Closes one end of a radiator's welded top tank.

The datum is the middle of the tank's foot, on the upper face of its flange.

- The tank shell is 1.9 mm steel. Its outside is 160 mm wide up to a height of 30 mm, then slopes in to a flat ridge 72 mm wide at 100 mm.
- The end must seal to the shell all round and to the steel flange below, which is 190 mm wide here. It never comes off.
- Coolant at up to 0.5 bar above atmosphere, about 100 °C.
- The finished tank weighs about 8 kg. It must hang by its two ends for painting, with the hooks clear of the ridge.
- We need 120 a year.

The end is a flat plate of DC01, the same 1.9 mm as the shell, so both sides of the weld heat alike. It is cut by laser and needs no bending.

It is larger than the shell's section: 174 mm wide, so it stands 7 mm proud at each side. The shell butts against its face and gets a plain fillet weld outside, and small errors in the bent shell don't matter.

Pressure is the load. Taken as a clamped panel 98 mm high, the plate sees 0.45 × 0.05 × 98² / 1.9² = 60 MPa.

The plate rises to 140 mm, 40 above the ridge. A 9 mm hole at 131 mm takes the paint hook and leaves 26 mm between the hole and the ridge. The top corners are cut off at 45° and rounded to 3.8 mm.

The model, in CadQuery:

```python
"""Top tank end. Has a hole above the tank's ridge, by which the tank hangs for painting.

The origin is the middle of the plate's own foot, at half its thickness: level with the
datum, and 459 mm from it along the tank.
"""

import cadquery as cq

T19 = 1.9

TANK_W = 174
TOP_TANK_H = 140


def tank_section(height, corner):
    w = TANK_W / 2
    shoulder = [(w, height - corner), (w - corner, height)] if corner else [(w, height)]
    return [(w, 0), *shoulder, *((-x, z) for x, z in reversed(shoulder)), (-w, 0)]


def tank_end(height, corner):
    return (
        cq.Workplane("XZ")
        .polyline(tank_section(height, corner))
        .close()
        .extrude(T19 / 2, both=True)
        .edges("|Y and (not <Z)")
        .fillet(2 * T19)
    )


result = (
    tank_end(TOP_TANK_H, 30)
    .faces("<Y")
    .workplane(origin=(0, 0, TOP_TANK_H - 9))
    .hole(9)
)
```
